Background: before a satellite's trolley is bolted up, a hand screw at the front pushes the steel drum under the satellite backward. This part stops the drum and centres it sideways.

Requirements, in mm from the drum's axis, y to the rear:
- The drum is 410 across. The screw pushes it along +y, at x = 0.
- A hand on the wheel makes 3,500 N of thrust.
- The part must meet the drum at the screw's own height, so that the push does not tilt it.
- Steel side plates stand at each side, with their inner faces at x = ±215. They take the force back to the screw.
- A crossbeam closes the space behind at y = 460.
- The drum is lowered in from above and must drop past the part freely when the screw is slack.
- One a year.

A flat stop would hold the drum but not centre it, so I cut a vee. With flanks at 45 degrees the drum touches at x = ±145, y = 145, and each flank takes 3,500/(2 x cos 45) = 2.5 kN.

It is one flat piece of 10 mm S235, laser-cut, lying level with the screw. It fits between the side plates at 430 wide and is welded to them along 220 mm each side, from y = 90 to 310.

The root of the vee has a radius of 102.5. A sharp root would go back to y = 290 and leave 20 mm of metal; the round one stops at 247 and leaves 63. Bending and pull together give about 20 MPa there. The drum's back still stays 42 mm clear of the root, so it can only rest on the flanks.

CAD program (CadQuery, mm):

```python
"""Clamp jaw. A vee behind the drum, level with the screw: the clamp's force goes round through the side plates, and none into the satellite."""

import math
import cadquery as cq

HEAD_HALF = 219
HEAD_T = 4
DRUM_D = 410
JAW_T, JAW_ANGLE, JAW_FRONT, JAW_BACK = 10, 45, 90, 310


def cos(a):
    return math.cos(math.radians(a))


def tan(a):
    return math.tan(math.radians(a))


half, root = HEAD_HALF - HEAD_T, DRUM_D / 2 / cos(JAW_ANGLE)
mouth = (root - JAW_FRONT) / tan(JAW_ANGLE)
outline = [
    (-half, JAW_FRONT),
    (-mouth, JAW_FRONT),
    (0, root),
    (mouth, JAW_FRONT),
    (half, JAW_FRONT),
    (half, JAW_BACK),
    (-half, JAW_BACK),
]
jaw = (
    cq.Workplane("XY")
    .polyline(outline)
    .close()
    .extrude(JAW_T)
    .edges("|Z")
    .edges(cq.selectors.NearestToPointSelector((0, root, JAW_T / 2)))
    .fillet(DRUM_D / 4)
)

result = jaw
```
